Closes the rear of a servomotor, and carries the shaft's rear bearing, a holding brake and the encoder. Distances run rearward from its joint with the housing, and angles anticlockwise from the right, seen from behind.

- Housing: 122.5 H7 register, 5 mm deep; four M6 screws on a 132 mm circle at 30° and every 90°
- Sealed bearing 25 x 52 x 15, from 15.5 to 30.5 mm; 319 N radial. It must slide as the shaft grows, without its outer ring creeping round. A wave washer behind it works in a 1.5 mm gap
- Brake: body 108 mm outside, 60.1 mm bore, from 10.45 to 32 mm; in front of it the armature, the disc and a 111 mm plate, out to 1.3 mm before the joint; three M4 screws on a 67 mm circle at 0°, 130° and 230°; 12.3 N m
- Shaft stub: 16 mm, ending at 37.5 mm
- Encoder cover: joint at 42 mm, 84 mm bore, four M4 screws on a 103 mm circle at 45°
- Encoder bracket: two M3 screws on a 74 mm circle, top and bottom, at 47 mm
- Frame earth: one M3 screw on a bare spot on top, at 15 mm, 14.7 mm left of the axis seen from behind
- Brake dust stays off the encoder; joints are immersion-tight
- 12,000 a year

One die-cast cup in A380 does all three jobs. A 4 mm floor parts brake from encoder, with a 20 mm hole for the stub.

The bearing's boss stands forward from the floor, 60 mm outside and 52.01 mm inside, and the brake fits round it. Sharing the same length saves 17 mm of motor. Register, bearing bore, boss and brake seat all face forward, so one chucking turns them true to each other.

The bore has 0.01 mm of nominal play for sliding. A groove, 54.5 mm across and 2 mm wide, takes a 1.5 mm O-ring that grips the outer ring. The floor at 32 mm serves as brake seat and leaves the washer its 1.5 mm.

Both spigots have grooves 1.6 mm deep for 2 mm O-rings. The lobes that carry the M6 screws are 20 mm long, with pockets 13 mm deep from behind, which even the walls. Bosses inside the rear spigot bring the encoder's threads to 47 mm.

The model, in CadQuery:

```python
"""Rear shield."""

import math
import cadquery as cq

STOCK = 0.5  # on cast faces that are machined
DRAFT, CORE_DRAFT = 1, 2
LEAD_IN = 0.5
SPIGOT_PLAY = 0.07
REGISTER_PLAY = 0.01  # of the spigot in the housing, which lines up the bearing
CLEARANCE = {2: 2.2, 2.5: 2.7, 3: 3.4, 4: 4.5, 5: 5.5, 6: 6.6}
PITCH = {2: 0.4, 2.5: 0.45, 3: 0.5, 4: 0.7, 5: 0.8, 6: 1}
DRILL_POINT = 140
GROOVE_W = 2.65
GROOVE_DEPTH = 1.6
GROOVE_FROM = 1.2
FRAME = 130
HALF = FRAME / 2
LOBE_W = 78
TIE_PCD, TIE_ANGLE, TIE_M = 132, 30, 6
SKIRT_T = 2.2
TIE_BOSS_W = 12.8
REAR_BEARING, REAR_BEARING_AT = (25, 52, 15), 153.5
CREEP_GROOVE_D = 54.5
CREEP_GROOVE_W = 2
REAR_SEAT_PLAY = 0.01
HOUSING_END_AT = 138
EDGE_R = 1
BRAKE_BORE = 60
BRAKE_SEAT_AT = 170
BRAKE_MOUNT_PCD = 67
BRAKE_M = 4
BRAKE_MOUNT_ANGLES = (0, 130, 230)  # uneven, so that the brake goes in with its leads on top
SHIELD_LOBE_L, SHIELD_LOBE_W, SHIELD_H = 20, 81, 129
SIDE_LOBE, SIDE_LOBE_TOP, PAD_W, PAD_H, SHIELD_BARREL_D = 63.5, 33, 108, 83, 127
SHIELD_END_AT, REAR_SPIGOT_L, SHIELD_ROOM_D, SHIELD_D, SHIELD_WALL, SHIELD_HOLE_D = 180, 5, 115, 120, 4, 20
SHIELD_L, SHIELD_FLOOR = SHIELD_END_AT - HOUSING_END_AT, BRAKE_SEAT_AT - HOUSING_END_AT
SHIELD_BOSS_TOP, BRAKE_SEAT_D = REAR_BEARING_AT - HOUSING_END_AT - 0.5, 110
REAR_SPIGOT_D = 122.5  # in the housing; larger than the stator's 122 seat there, so that the register has stock left when the stator is in
CAN_SPIGOT_D, CAN_SPIGOT_BORE, CAN_BASE_D = 84, 77, 90
CORING_DEPTH, CORING_FROM = 13, 18.5
CAN_PCD, CAN_ANGLE, CAN_M, CAN_EAR_D, CAN_THREAD = 103, 45, 4, 10, 7.1
EARTH_X, EARTH_AT, EARTH_SPOT_D, EARTH_SPOT, EARTH_THREAD = -14.7, 153, 7, 1.1, 5.6
SOCKET_M = 3
ENCODER_PCD = 74
ENCODER_ANGLE = 90
ENCODER_M = 3
ENCODER_THREAD = 6
ENCODER_EAR_D = 8.4


def slope(height, angle):
    return height * math.tan(math.radians(angle))


def polar(r, angle):
    return r * math.cos(math.radians(angle)), r * math.sin(math.radians(angle))


def circle_of(pcd, count, start):
    return [polar(pcd / 2, start + 360 * k / count) for k in range(count)]


def tap_drill(m):
    return round(m - PITCH[m], 2)


def drill_depth(m, thread):
    return thread + 1.6 * PITCH[m]


TIE_HOLES, VOID_HOLES = circle_of(TIE_PCD, 4, TIE_ANGLE), circle_of(TIE_PCD, 4, -TIE_ANGLE)
BRAKE_MOUNT_HOLES = [polar(BRAKE_MOUNT_PCD / 2, angle) for angle in BRAKE_MOUNT_ANGLES]
CAN_HOLES = circle_of(CAN_PCD, 4, CAN_ANGLE)
ENCODER_HOLES = circle_of(ENCODER_PCD, 2, ENCODER_ANGLE)


def outline(points):
    """A sketch through corners (a, b); a third number rounds that corner."""
    sketch = cq.Sketch().face(cq.Wire.makePolygon([cq.Vector(p[0], p[1], 0) for p in points], close=True))
    for a, b, radius in (p for p in points if len(p) == 3):
        sketch = sketch.reset().vertices(cq.selectors.NearestToPointSelector((a, b, 0))).fillet(radius)
    return sketch.reset()


def turned(points):
    """A half section through (radius, z), revolved about the Z axis."""
    return cq.Workplane("XZ").placeSketch(outline(points)).revolve(360, (0, 0, 0), (0, 1, 0))


def placed(shape, points, z):
    """Copies of a shape at the points, at height z."""
    return cq.Workplane("XY", origin=(0, 0, z)).pushPoints(points).eachpoint(lambda loc: shape.moved(loc), True)


def drilled(d, points, z, depth):
    """The room of plain holes that run from z to +Z."""
    return cq.Workplane("XY", origin=(0, 0, z)).pushPoints(points).circle(d / 2).extrude(depth)


def spigot(d, root, way, length, play):
    """A spigot's skin from its end to its root, with lead-in and O-ring groove; way is +1 if it points to +Z."""
    r, near = (d - play) / 2, root + way * GROOVE_FROM
    far, bottom, end = near + way * GROOVE_W, d / 2 - GROOVE_DEPTH, root + way * length
    return [(r - 0.4, end), (r, end - way * 0.4), (r, far), (bottom, far), (bottom, near), (r, near), (r, root)]


def tapped(m, thread):
    """The room of a blind tapped hole that runs to -Z, with its pilot hole and the drill's point."""
    r, deep = tap_drill(m) / 2, drill_depth(m, thread)
    return turned([(0, 0), (m / 2, 0), (m / 2, -thread), (r, -thread), (r, -deep), (0, -deep - slope(r, 90 - DRILL_POINT / 2))]).val()


def drafted_down(sketch, z, depth):
    """The rooms of cored pockets whose mouths lie at z."""
    return (
        cq.Workplane("XY", origin=(0, 0, z))
        .placeSketch(sketch)
        .extrude(-depth, taper=CORE_DRAFT)
        .faces("<Z")
        .edges()
        .fillet(0.5)
    )


SHIELD_SPIGOT = spigot(REAR_SPIGOT_D, 0, -1, REAR_SPIGOT_L, REGISTER_PLAY)
REAR_SEAT_D = REAR_BEARING[1] + REAR_SEAT_PLAY
SHIELD_BORE = [(REAR_SEAT_D / 2 + LEAD_IN, SHIELD_BOSS_TOP), (REAR_SEAT_D / 2, SHIELD_BOSS_TOP + LEAD_IN), (REAR_SEAT_D / 2, SHIELD_FLOOR)]
CREEP_RING_Z = REAR_BEARING_AT + REAR_BEARING[2] / 2 - HOUSING_END_AT
CAN_SPIGOT = spigot(CAN_SPIGOT_D, SHIELD_L, 1, REAR_SPIGOT_L, SPIGOT_PLAY)
MOUNT_TOP = SHIELD_L + REAR_SPIGOT_L


def shield_lobes(sketch, inset):
    """Adds the lobes to a sketch."""
    x, y = SIDE_LOBE / 2, (LOBE_W / 2 - SIDE_LOBE_TOP) / 2
    return (
        sketch
        .rect(SHIELD_LOBE_W - 2 * inset, SHIELD_H - 2 * inset)
        .rect(PAD_W - 2 * inset, PAD_H - 2 * inset)
        .push([(x, y), (-x, -y)])
        .rect(SIDE_LOBE - 2 * inset, LOBE_W / 2 + SIDE_LOBE_TOP - 2 * inset)
        .reset()
        .clean()
    )


def shield_coring():
    """Pockets in the lobes' rear faces, which even the walls."""
    return (
        shield_lobes(cq.Sketch(), SKIRT_T)
        .circle(SHIELD_D / 2, mode="s")
        .rect(2 * CORING_FROM, FRAME, mode="s")
        .rect(FRAME, 2 * CORING_FROM, mode="s")
        .push(TIE_HOLES + VOID_HOLES[::2])
        .rect(TIE_BOSS_W, TIE_BOSS_W, mode="s")
        .reset()
        .clean()
        .vertices()
        .fillet(1.1)
        .reset()
    )


def cast_rear_shield():
    floor, back, top = SHIELD_FLOOR - STOCK, SHIELD_FLOOR + SHIELD_WALL, MOUNT_TOP + STOCK
    rim, room, boss = REAR_SPIGOT_D / 2 + STOCK, SHIELD_ROOM_D / 2, SHIELD_BOSS_TOP - STOCK

    # the barrel's flanks lie within the side lobes
    barrel = cq.Sketch().circle(SHIELD_BARREL_D / 2).rect(PAD_W + 2, FRAME, mode="i")
    body = (
        shield_lobes(barrel, 0)
        .vertices()
        .filter(lambda v: math.hypot(v.X, v.Y) > SHIELD_BARREL_D / 2 + 1)
        .fillet(EDGE_R)
        .reset()
    )
    casting = (
        cq.Workplane("XY", origin=(0, 0, -STOCK))
        .placeSketch(body)
        .extrude(SHIELD_LOBE_L + STOCK, taper=DRAFT)
        .cut(cq.Workplane("XY").cylinder(4 * SHIELD_L, room + 1))
    )
    casting = casting.union(turned([
        (SHIELD_HOLE_D / 2 + 0.3, floor), (REAR_BEARING[1] / 2 - 0.8, floor, 0.8), (REAR_BEARING[1] / 2 - 0.25, boss),
        (BRAKE_BORE / 2 - 0.9, boss), (BRAKE_BORE / 2 + 0.25, boss + 2), (BRAKE_BORE / 2 + 0.8, floor, 0.8),  # with a lead-in for the brake
        (room - 0.9, floor, 1.2), (room, -REAR_SPIGOT_L - STOCK), (rim - 0.1, -REAR_SPIGOT_L - STOCK), (rim + 0.1, -STOCK, 0.8), (rim + 0.95, -STOCK), (rim + 0.6, SHIELD_LOBE_L),
        (SHIELD_D / 2, SHIELD_LOBE_L), (SHIELD_D / 2 - 0.3, back, 2.5), (CAN_BASE_D / 2 + 0.3, back, 1.2), (CAN_BASE_D / 2, SHIELD_L + STOCK),
        (CAN_SPIGOT_D / 2 + 0.6, SHIELD_L + STOCK, 0.8), (CAN_SPIGOT_D / 2 + 0.4, top), (CAN_SPIGOT_BORE / 2 + 0.5, top), (CAN_SPIGOT_BORE / 2, back, 0.8),
        (SHIELD_HOLE_D / 2, back)]))

    # bosses for the cover's screws
    ear = (
        cq.Sketch()
        .push([(CAN_PCD / 2, 0)])
        .circle(CAN_EAR_D / 2)
        .reset()
        .push([(CAN_PCD / 2 - (CAN_EAR_D - 1) / 2, 0)])
        .rect(CAN_EAR_D - 1, SHIELD_WALL)
        .reset()
        .clean()
    )
    can_boss = cq.Workplane("XY", origin=(0, 0, back - 1)).placeSketch(ear).extrude(SHIELD_L + STOCK - back + 1, taper=CORE_DRAFT)
    for k in range(len(CAN_HOLES)):
        casting = casting.union(can_boss.rotate((0, 0, 0), (0, 0, 1), CAN_ANGLE + 360 * k / len(CAN_HOLES)))

    # bosses for the encoder's spring plate
    encoder_boss = cq.Solid.makeCone(ENCODER_EAR_D / 2, ENCODER_EAR_D / 2 - 0.5, top - back + 1)
    casting = casting.union(placed(encoder_boss, ENCODER_HOLES, back - 1))

    tie_core = cq.Solid.makeCone(CLEARANCE[TIE_M] / 2 - 0.9, CLEARANCE[TIE_M] / 2 - 0.25, SHIELD_LOBE_L + STOCK)
    can_core = cq.Solid.makeCone(1.2, 1.5, CAN_THREAD)
    return (
        casting
        .cut(placed(tie_core, TIE_HOLES, -STOCK))
        .cut(placed(can_core, CAN_HOLES, SHIELD_L + STOCK - CAN_THREAD))
        .cut(drafted_down(shield_coring(), SHIELD_LOBE_L, CORING_DEPTH))
    )


shield = (
    cast_rear_shield()
    .cut(turned([(FRAME, 0), *SHIELD_SPIGOT[::-1], (BRAKE_SEAT_D / 2, -REAR_SPIGOT_L), (BRAKE_SEAT_D / 2, SHIELD_FLOOR), (BRAKE_BORE / 2, SHIELD_FLOOR),
                 (BRAKE_BORE / 2, SHIELD_BOSS_TOP), *SHIELD_BORE, (0, SHIELD_FLOOR), (0, -10), (FRAME, -10)]))
    .cut(turned([(0, MOUNT_TOP), *CAN_SPIGOT, (HALF, SHIELD_L), (HALF, 50), (0, 50)]))
    .cut(cq.Workplane("XY", origin=(0, 0, CREEP_RING_Z)).cylinder(CREEP_GROOVE_W, CREEP_GROOVE_D / 2))
    .cut(drilled(CLEARANCE[TIE_M], TIE_HOLES, 0, SHIELD_LOBE_L))
    .cut(drilled(CLEARANCE[BRAKE_M], BRAKE_MOUNT_HOLES, SHIELD_FLOOR, SHIELD_WALL))
    .cut(placed(tapped(CAN_M, CAN_THREAD), CAN_HOLES, SHIELD_L))
    .cut(placed(tapped(ENCODER_M, ENCODER_THREAD), ENCODER_HOLES, MOUNT_TOP))
)

# the earth screw's spot, on top of the motor
earth = cq.Plane(origin=(EARTH_X, HALF - EARTH_SPOT, EARTH_AT - HOUSING_END_AT), xDir=(1, 0, 0), normal=(0, 1, 0))
shield = (
    shield
    .cut(cq.Workplane(earth).circle(EARTH_SPOT_D / 2).extrude(2))
    .cut(cq.Workplane(obj=tapped(SOCKET_M, EARTH_THREAD).moved(cq.Location(earth))))
)

result = shield
```
